A vehicle charges through a copper contact set in a plastic block. This part takes the current from the contact's back, through the block, to the cable. Depths count from the contact's back face.

- Charging current 30 A.
- The block is 28 mm deep behind the contact, with a 16 mm hole.
- The contact has a blind M6 thread, 7 mm deep, in the middle of that hole.
- The cable's lug has a palm 14 mm across and 2 mm thick, with a 6.4 mm hole, under a 1.5 mm spring washer.
- Beside the hole, 18 mm from its centre, screw heads stand 4.9 mm out of the block. The lug lies across one of them.
- The joint must stay tight for years, though the plastic creeps.
- 600 a year.

If the plastic lay in the clamped joint, its creep would loosen it. A copper post therefore carries the whole clamp force: contact, post, lug, washer and one M6 x 45 screw through the middle, metal on metal. The screw reaches 5.5 mm into the contact's thread.

The post is turned from bar, 14 mm across like the lug's palm, and stands 1 mm clear of the block's hole all round. A 6.6 mm bore lets the screw pass. That leaves 120 mm² of copper, so 30 A is only 0.25 A/mm².

At 36 mm long it comes 8 mm out of the block and holds the lug 3 mm above the neighbouring screw head. Small chamfers take the burrs off the outer edges of both ends. The bore's edges are drawn sharp, and a burr there would keep the faces from meeting flat: both need a 0.3 mm chamfer too before the post is made.

CAD program (build123d, mm):

```python
"""Terminal post. Carries the charge current through the block, from the contact's back to the cable's lug. No plastic lies in that clamp."""

from build123d import *

TERMINAL_D = 14
TERMINAL_L = 36
CLEAR = {3: 3.4, 4: 4.5, 5: 5.5, 6: 6.6, 8: 9, 10: 11, 12: 13.5}
UP = (Align.CENTER, Align.CENTER, Align.MIN)


def rims(part, d, *heights):
    """The circular edges of that diameter, at these heights if any are given."""
    found = part.edges().filter_by(GeomType.CIRCLE).filter_by(lambda e: abs(e.radius - d / 2) < 1e-3)
    return [e for e in found if not heights or min(abs(e.arc_center.Z - z) for z in heights) < 1e-3]


with BuildPart() as bar:
    Cylinder(TERMINAL_D / 2, TERMINAL_L, align=UP)
    Hole(CLEAR[6] / 2)
    chamfer(rims(bar, TERMINAL_D), 0.5)

result = bar.part
```
